- Piston rod of a small pneumatic clamp cylinder; 800 a year.
- Datum: floor of the piston's seat, 12 mm wide and 3 mm deep. A 6 x 1 mm O-ring lies in a bevel at its centre, up to 8.8 mm across, and seals against the rod's end.
- At the other end a steel driver sits 54.5 mm above the datum, with a centring hole 8 mm wide, 8.6 mm at its mouth, and 1.7 mm deep.
- One M6 screw runs through piston and rod into the driver, and clamps with about 8 kN.
- The rod slides 40.5 mm through a 12 mm urethane lip seal, and enters that seal driver end first. The hole around it is 12.2 mm.
- Load: 800 N pull, 880 N push; no side load.
- Oil mist and scale reach the driver end.

With one screw running right through, the rod becomes a clamped tube and needs no threads. The 8 kN presses hardest on the shoulder under the driver: over π/4 × (11.07² − 8.6²) = 38 mm² it gives about 210 MPa, easy for 42CrMo4.

The outside runs in a lip seal and meets scale, so it is ground and hard chromed. It measures 11.94 mm under the chrome, which brings it to f8 of 12 mm.

The bore is 6.6 mm, but only 6.2 mm over the first 6 mm. There it fits closely round the screw and backs the O-ring.

The driver end has a 7.92 mm spigot, 1.5 mm high, that centres the driver. Below it a bevel of 20°, 1.2 mm long, opens the seal's lips as the rod goes in. The length between shoulder and piston end is 54.5 mm.

CAD program (build123d, mm):

```python
"""Rod."""

from math import radians, tan
from build123d import *

PIVOT_Z = 143.5
EDGE_BREAK = 0.3
M6_CLEAR = 6.6
LOCK_TRAVEL = 8  # the piston's height above the cylinder's end plug, with the clamp's jaws parallel
PLUG_TOP = 9.5
PISTON_H = 10
ROD_D = 11.94
ROD_SEAT = 3
ROD_SPIGOT_D = 7.92
ROD_SPIGOT_H = 1.5
ROD_BEVEL = 1.2
SHANK_BORE, SHANK_BORE_L = 6.2, 6  # close round the screw, next to the O-ring
PISTON_Z = PLUG_TOP + LOCK_TRAVEL
CAM_CLOSED = 48  # from the jaws' pivot down to the driver's cross pin, with the jaws parallel
DRIVER_DROP = 16.5
DRIVE_Z = PIVOT_Z - CAM_CLOSED
ROD_Z = PISTON_Z + PISTON_H - ROD_SEAT
ROD_L = DRIVE_Z - DRIVER_DROP - ROD_Z
ON_BASE = (Align.CENTER, Align.CENTER, Align.MIN)


def half_section(points):
    """The (radius, z) outline of a round piece."""
    with BuildSketch(Plane.XZ) as section:
        Polygon(*points, align=None)
    return section.sketch


def rod_outline():
    """From the piston's end to the spigot; the 20 degree bevel leads the rod through its seal."""
    r, spigot, top = ROD_D / 2, ROD_SPIGOT_D / 2, ROD_L + ROD_SPIGOT_H
    return [(r - EDGE_BREAK, 0), (r, EDGE_BREAK), (r, ROD_L - ROD_BEVEL), (r - ROD_BEVEL * tan(radians(20)), ROD_L),
            (spigot, ROD_L), (spigot, top - EDGE_BREAK), (spigot - EDGE_BREAK, top)]


with BuildPart() as rod:
    revolve(half_section([(SHANK_BORE / 2, 0), *rod_outline(), (SHANK_BORE / 2, ROD_L + ROD_SPIGOT_H)]), Axis.Z)
    with Locations((0, 0, SHANK_BORE_L)):
        Cylinder(M6_CLEAR / 2, ROD_L, align=ON_BASE, mode=Mode.SUBTRACT)

result = rod.part
```
